A robot's column turns ±170° on its base. If the control fails, this part on the column must run into a fixed, buffered pin and stop it, in either direction.

- Seat: a flat on the column, 92 mm from the turning axis, with a radial reamed hole, 25 mm in diameter and up to 35 mm deep.
- Fixed pin: stands straight opposite the hole when the column is at 0°, and carries a buffer bush of 24 mm diameter. Its axis crosses the level of the hole 112 mm from the turning axis and leans 15° inward as it rises.
- No contact within ±170°; contact within one degree beyond.
- Load: up to 20 kN, tangential, at 112 mm radius. The pin is meant to bend; this part is not.
- Shop air, 5 to 45 °C. 600 a year.

The pin has to give way first, so I want a hard, stocky part: 42CrMo4 turned from heat-treated bar, which yields near 750 MPa.

The shank is 33 mm long and 0.04 mm over 25 mm, so it presses into the hole. 20 kN acting 20 mm outside the seat gives 400 N m, or 261 MPa in the shank at the seat's mouth, and somewhat more just inside it. A 32 mm head bears on the flat and runs out to 126 mm radius, 14 mm past the pin's axis.

Two milled flats turn the head into an upright blade, 12 mm thick. The thickness comes from the angle. The pin leans in, so it meets the blade's upper edge first, at about 108 mm radius. At 170° there is room for 6.7 mm each side of the blade's middle; 6 mm leaves the travel free and makes contact about half a degree later. Radii of 6.5 mm at the blade's root keep the stress there near 290 MPa.

CAD program (build123d, mm):

```python
"""A1 stop dog. A1 is the column's turning axis; z = 0 is the seat, 92 mm from it, z points away from it, and x is up."""

import math
from collections import namedtuple
from build123d import *

LEAD_IN = 0.5
PRESS = 0.02
PITCH = {3: 0.5, 4: 0.7, 5: 0.8, 6: 1, 8: 1.25, 10: 1.5, 12: 1.75, 16: 2}
STOP_R = 112
DOG_T = 12


def on_x(x, way=1, z=0):
    """A plane square to X that looks along way; its own x is the piece's z."""
    return Plane((x, 0, z), x_dir=(0, 0, 1), z_dir=(way, 0, 0))


def on_z(z, way=1, x=0):
    return Plane((x, 0, z), x_dir=(1, 0, 0), z_dir=(0, 0, way))


def pairs(*points):
    """The points, with their mirror images about the first axis."""
    return [(u, s * v) for u, v in points for s in ((1, -1) if v else (1,))]


def oblong(u0, u1, v0, v1, r=0):
    return [(u0, v0, r), (u1, v0, r), (u1, v1, r), (u0, v1, r)]


def outline(points, plane=Plane.XY):
    """A face through corners (u, v) or (u, v, radius)."""
    spots, stops, edges = [Vector(p[0], p[1]) for p in points], [], []
    for k, p in enumerate(points):
        at = spots[k]
        a, b = (spots[k - 1] - at).normalized(), (spots[(k + 1) % len(spots)] - at).normalized()
        r, half = p[2] if len(p) > 2 else 0, math.radians(a.get_angle(b)) / 2
        stops.append((at + a * (r / math.tan(half)), at + (a + b).normalized() * (r / math.sin(half) - r), at + b * (r / math.tan(half))) if r else (at,))
    for here, after in zip(stops, stops[1:] + stops[:1]):
        if len(here) == 3:
            edges.append(Edge.make_three_point_arc(*here))
        if (after[0] - here[-1]).length > 1e-6:
            edges.append(Edge.make_line(here[-1], after[0]))
    face = Face(Wire(edges))
    return plane * (face if face.normal_at().Z > 0 else -face)


def turned(profile, plane=Plane.XY):
    """A half section of (radius, height) corners, revolved about the plane's normal."""
    return plane * Solid.revolve(outline(profile, Plane.XZ), 360, Axis.Z)


def inset(points, by):
    """The outline, moved inward all round."""
    spots, moved = [Vector(p[0], p[1]) for p in points], []
    hand = math.copysign(1, sum(a.cross(b).Z for a, b in zip(spots, spots[1:] + spots[:1])))
    for k, p in enumerate(points):
        a, b = (spots[k] - spots[k - 1]).normalized(), (spots[(k + 1) % len(spots)] - spots[k]).normalized()
        at = spots[k] + Vector(0, 0, hand).cross(a + b) * (by / (1 + a.dot(b)))
        moved.append((at.X, at.Y, p[2] - by * math.copysign(1, hand * a.cross(b).Z) if len(p) > 2 and p[2] else 0))
    return moved


def prism(points, plane, height, draft=0):
    """An outline that rises from the plane, and narrows by the draft."""
    if not draft:
        return Solid.extrude(outline(points, plane), plane.z_dir * height)
    top = outline(inset(points, height * math.tan(math.radians(draft))), plane.offset(height))
    return Solid.make_loft([outline(points, plane).outer_wire(), top.outer_wire()], ruled=True)


def rod(d, plane, height, at=(0, 0), draft=0):
    """A round boss that rises from the plane, and narrows by the draft."""
    foot = Plane(plane.from_local_coords(at), x_dir=plane.x_dir, z_dir=plane.z_dir)
    return Solid.make_cone(d / 2, d / 2 - height * math.tan(math.radians(draft)), height, foot) if draft else Solid.make_cylinder(d / 2, height, foot)


Cut = namedtuple("Cut", "kind plane size depth at fine", defaults=[((0, 0),), 0])


def pitch_of(cut):
    return cut.fine or PITCH[cut.size]


def pilot_drill(cut):
    """Diameter and full depth of the hole under a thread or a reamed fit."""
    if cut.kind == "ream":
        return round(cut.size - 0.2, 1) if cut.size < 13 else round(cut.size) - 0.25, cut.depth + 1
    return cut.size - pitch_of(cut), cut.depth + (2 * pitch_of(cut) if cut.kind == "tap" else 0)


def cutter(cut):
    """The room that a feature takes out of a piece, at each of its places."""
    if isinstance(cut.size, list):
        tool = prism(cut.size, Plane.XY, cut.depth)
    elif cut.kind in ("face", "seat", "back"):
        tool = rod(cut.size, Plane.XY, cut.depth)
    elif cut.kind == "bore":
        r = cut.size / 2
        tool = turned([(0, 0.2), (r + LEAD_IN + 0.2, 0.2), (r, -LEAD_IN), (r, -cut.depth), (0, -cut.depth)])
    elif cut.kind in ("tap", "ream"):
        r, (core, deep) = cut.size / 2, pilot_drill(cut)
        tool = turned([(0, 0.2), (r, 0.2), (r, -cut.depth), (core / 2, -cut.depth), (core / 2, -deep), (0, -deep - 0.18 * core)])
    elif cut.kind == "blind":
        tool = turned([(0, 0.2), (cut.size / 2, 0.2), (cut.size / 2, -cut.depth), (0, -cut.depth - 0.3 * cut.size)])
    else:
        tool = rod(cut.size, on_z(-cut.depth), cut.depth + 0.2)
    return [cut.plane.location * Pos(*at) * tool for at in cut.at]


def cutters(cuts):
    return [solid for cut in cuts.values() for solid in cutter(cut)]


DOG_SEAT = 92
DOG_D = 32
DOG_PIN = 25
DOG_SHANK = 33
DOG_L = STOP_R + 14 - DOG_SEAT
DOG = [(0, -DOG_SHANK), (DOG_PIN / 2 - 0.5, -DOG_SHANK), (DOG_PIN / 2 + PRESS, 1 - DOG_SHANK), (DOG_PIN / 2 + PRESS, 0), (DOG_D / 2, 0), (DOG_D / 2, DOG_L - 1), (DOG_D / 2 - 1, DOG_L), (0, DOG_L)]
DOG_CUTS = {name: Cut("seat", on_x(-0.5 * way, way), oblong(4, DOG_L + 10, -9, 9, 6.5), DOG_D / 2 + 1, pairs((0, DOG_T / 2 + 9))) for name, way in (("flats", 1), ("flats, far half", -1))}
profile = DOG
cuts = DOG_CUTS

with BuildPart() as piece:
    with BuildSketch(Plane.XZ):
        add(outline(profile))
    revolve(axis=Axis.Z)
    if cuts:
        add(cutters(cuts), mode=Mode.SUBTRACT)

result = piece.part
```
